An air motor weighing about 3.5 kg needs an adapter to an IEC 71 B14 face: a 70 j6 spigot 2.5 mm high, four M6 threads on an 85 mm circle at 45° to the vertical, and an outside of 105 mm at most. Behind the mounting face, the motor offers a flat seat at 12 mm and a centring hub 55.94 mm in diameter that rises 10 mm from that seat, with three M6 threads, 11.2 mm deep, at 38.5 mm radius and 74°, 210° and 330°, counted anticlockwise from the horizontal on the right as one faces the mounting face. It passes on 4.2 N m of torque and a 400 N side load on the shaft, nothing but the spigot may stand above the mounting face, and 3,000 are made each year.

The driven machine is aligned by the spigot, so spigot, mounting face and the 56 mm bore that fits the hub are turned in one chucking. The blank is a sand casting in grey iron, 102 mm across with 2° of draft on the rim; only the rim is painted.

M6 × 14 socket screws hold it to the motor. Their 12 mm counterbores leave 4.5 mm of iron under the heads, which end 1.5 mm below the mounting face. The counterbores cut into the spigot's edge at three places and leave the rest of it to centre the motor.

A groove 0.9 mm deep at the spigot's foot lets a sharp-edged recess seat flat. The four mounting threads go through the full 12 mm and have countersunk mouths. The spigot is held to −0.008/+0.012 mm, which at its lower limit is 0.001 mm outside j6.

The model, in FreeCAD:

```python
"""Flange. The mounting face lies on z = 0."""

from math import cos, radians, sin, tan

import FreeCAD as App
import Part
from FreeCAD import Vector

M6 = (6, 1, 5)
DRAFT = 2
MOUTH = 0.4  # countersink of tapped holes, a side
HUB_D = 56
FLANGE_D, FLANGE_T, SPIGOT_D, SPIGOT_H = 102, 12, 70, 2.5
MOUNT_R, MOUNT_ANGLES = 42.5, range(45, 360, 90)
FLANGE_SCREW_R, FLANGE_SCREW_ANGLES = 38.5, (74, 210, 330)
FLANGE_GRIP, FLANGE_SINK_D, FLANGE_CLEAR = 4.5, 12, 6.6
UNDERCUT_D, UNDERCUT_DEPTH = 2, 0.9
UNDERCUT_R = (SPIGOT_D + UNDERCUT_D) / 2 + 0.03  # the cutter just misses the spigot

AXIS = Vector(0, 0, 1)
DOWN = Vector(0, 0, -1)


def polar(r, angles, z=0):
    return [Vector(r * cos(radians(a)), r * sin(radians(a)), z) for a in angles]


def lean(height):
    """What the castings' draft takes off over a height."""
    return height * tan(radians(DRAFT))


def flange_face():
    r, spigot = FLANGE_D / 2, SPIGOT_D / 2
    return [(spigot - 0.7, SPIGOT_H), (spigot, SPIGOT_H - 0.7), (spigot, 0), (r - 1, 0), (r, -1)]


def flange_bore():
    r = HUB_D / 2
    return [(r + 0.3, SPIGOT_H), (r, SPIGOT_H - 0.3), (r, 1 - FLANGE_T), (r + 1, -FLANGE_T)]


profile = [*flange_face(), (FLANGE_D / 2 - lean(FLANGE_T), -FLANGE_T), *flange_bore()[::-1]]
points = [Vector(r, 0, z) for r, z in profile]
flange = Part.Face(Part.makePolygon(points + points[:1])).revolve(Vector(0, 0, 0), AXIS, 360)

undercut = Part.makeTorus(UNDERCUT_R, UNDERCUT_D / 2, Vector(0, 0, UNDERCUT_D / 2 - UNDERCUT_DEPTH))

# turned so that the seams of the round faces fall in a screw's counterbore
body = flange.cut(undercut).rotated(Vector(0, 0, 0), AXIS, FLANGE_SCREW_ANGLES[0])

holes = []
for p in polar(MOUNT_R, MOUNT_ANGLES):
    holes.append(Part.makeCylinder(M6[0] / 2, FLANGE_T, p, DOWN))
    holes.append(Part.makeCone(M6[0] / 2 + MOUTH, M6[0] / 2, MOUTH, p, DOWN))
for p in polar(FLANGE_SCREW_R, FLANGE_SCREW_ANGLES, SPIGOT_H):
    holes.append(Part.makeCylinder(FLANGE_CLEAR / 2, SPIGOT_H + FLANGE_T, p, DOWN))
    holes.append(Part.makeCylinder(FLANGE_SINK_D / 2, SPIGOT_H + FLANGE_T - FLANGE_GRIP, p, DOWN))

result = body.cut(holes)
Part.show(result)
```
